- Keeps spray in at the front of a waterjet table. Two span 2000 mm, and one person lifts them off for each loading.
- Datum: the middle of the tank's front rim, on its top face.
- Plate being cut: its top is up to 90 mm above the rim.
- Brackets: two hooks, 330 mm either side of the guard's middle, have seats that fall 35° towards the tank. Their M5 threads lie 143 mm in front and 105 mm up, and 98 mm in front and 74 mm up.
- A 3 mm rubber skirt closes the gap to the rim. Its five 4.1 mm holes are 225 mm apart, 68 mm in front and 52 mm up.
- The moving head comes up to 40 mm in front.
- Weight: 10 kg at most, of which brackets and skirt take nearly 2 kg.
- Water and garnet all day.
- 120 a year.

Weight and constant spray decide this part. I choose 2 mm stainless steel 304, laser-cut, bent once and passivated, so there is no paint for garnet to strip.

The lower panel, 150 mm wide, lies on the brackets' 35° seats and drains towards the tank. The upper panel, 226 mm wide, leans back towards the tank at 67° and ends about 340 mm above the rim, some 250 mm above the thickest plate. The bend stiffens the sheet.

The sheet weighs 0.376 x 0.998 x 0.002 m³ x 7900 kg/m³ = 5.9 kg, so a guard with its fittings stays under 8 kg. In 3 mm it would pass the 10 kg limit.

At 998 mm long, two guards fill the width with a 2 mm gap. Four 5.5 mm holes take the brackets' screws, and five 4.1 mm holes the skirt's rivets. Cut edges are broken 0.3 mm, since the guard is handled at every loading. The sheet's four corners are rounded to 10 mm in the laser-cut blank, since square ones can cut whoever lifts the guard or leans over it. The steel strip that clamps the skirt ends flush with the sheet's sides, and with square ends it would stand 3 mm proud of the lower corners. I ask its designer to round its ends to 10 mm too.

CAD program (CadQuery, mm):

```python
"""Splash guard. The origin is at the guard's middle, 13 mm above the brief's datum; y points to the tank, z up."""

import math
import cadquery as cq

SIDES = (1, -1)  # right, left
CLEAR = {3: 3.4, 4: 4.5, 5: 5.5, 6: 6.6, 8: 9, 10: 11, 12: 13.5}
EDGE_BREAK = 0.3  # filed by hand on the cut edges of sheets, weldments and castings that are too large to tumble
GUARD_L = 998
GUARD_T = 2
GUARD_BEND = 2
GUARD_CORNER = 10  # square corners can cut whoever lifts the guard
GUARD_CREASE, GUARD_LOW, GUARD_LOW_ANGLE, GUARD_HIGH, GUARD_HIGH_ANGLE = (-180, 118), 150, 35, 226, 67
SKIRT_RIVET = 137
RIVET_XS = (-450, -225, 0, 225, 450)
BRACKET_X = 330
BRACKET_SCREWS = (45, 100)

low, high = math.radians(GUARD_LOW_ANGLE), math.radians(GUARD_HIGH_ANGLE)
GUARD_UP = (0, math.sin(low), math.cos(low))
GUARD_TOP = (GUARD_CREASE[0] + GUARD_HIGH * math.cos(high), GUARD_CREASE[1] + GUARD_HIGH * math.sin(high))


def guard_point(down, up=0):
    """A point (y, z) so far down the lower panel from the crease, and so far above its underside."""
    return (
        GUARD_CREASE[0] + down * math.cos(low) + up * math.sin(low),
        GUARD_CREASE[1] - down * math.sin(low) + up * math.cos(low),
    )


inner_crease = guard_point(GUARD_T / math.tan((low + high) / 2), GUARD_T)
inner_top = (GUARD_TOP[0] + GUARD_T * math.sin(high), GUARD_TOP[1] - GUARD_T * math.cos(high))

# The bent sheet
part = (
    cq.Workplane("YZ")
    .polyline([
        GUARD_TOP,
        GUARD_CREASE,
        guard_point(GUARD_LOW),
        guard_point(GUARD_LOW, GUARD_T),
        inner_crease,
        inner_top,
    ])
    .close()
    .extrude(GUARD_L / 2, both=True)
)
part = part.edges("|X").edges(cq.selectors.NearestToPointSelector((0, *GUARD_CREASE))).fillet(GUARD_BEND + GUARD_T)
part = part.edges("|X").edges(cq.selectors.NearestToPointSelector((0, *inner_crease))).fillet(GUARD_BEND)

# The blank's four corners
part = part.faces(">Y or >Z").edges("not |X").fillet(GUARD_CORNER)

# The cut edges, on round the corners, but not the seams across the sheet's thickness
part = (
    part.faces("<X or >X or >Y or >Z")
    .edges()
    .filter(lambda e: e.Length() > GUARD_T + EDGE_BREAK)
    .chamfer(EDGE_BREAK)
)

# Holes in the lower panel: x along the crease, y down the slope
lower_panel = cq.Plane(origin=(0, *GUARD_CREASE), xDir=(1, 0, 0), normal=GUARD_UP)
screw_holes = (
    cq.Workplane(lower_panel)
    .pushPoints([(a * BRACKET_X, down) for a in SIDES for down in BRACKET_SCREWS])
    .circle(CLEAR[5] / 2)
    .extrude(GUARD_T)
)
rivet_holes = (
    cq.Workplane(lower_panel)
    .pushPoints([(x, SKIRT_RIVET) for x in RIVET_XS])
    .circle(4.1 / 2)
    .extrude(GUARD_T)
)

result = part.cut(screw_holes).cut(rivet_holes)
```
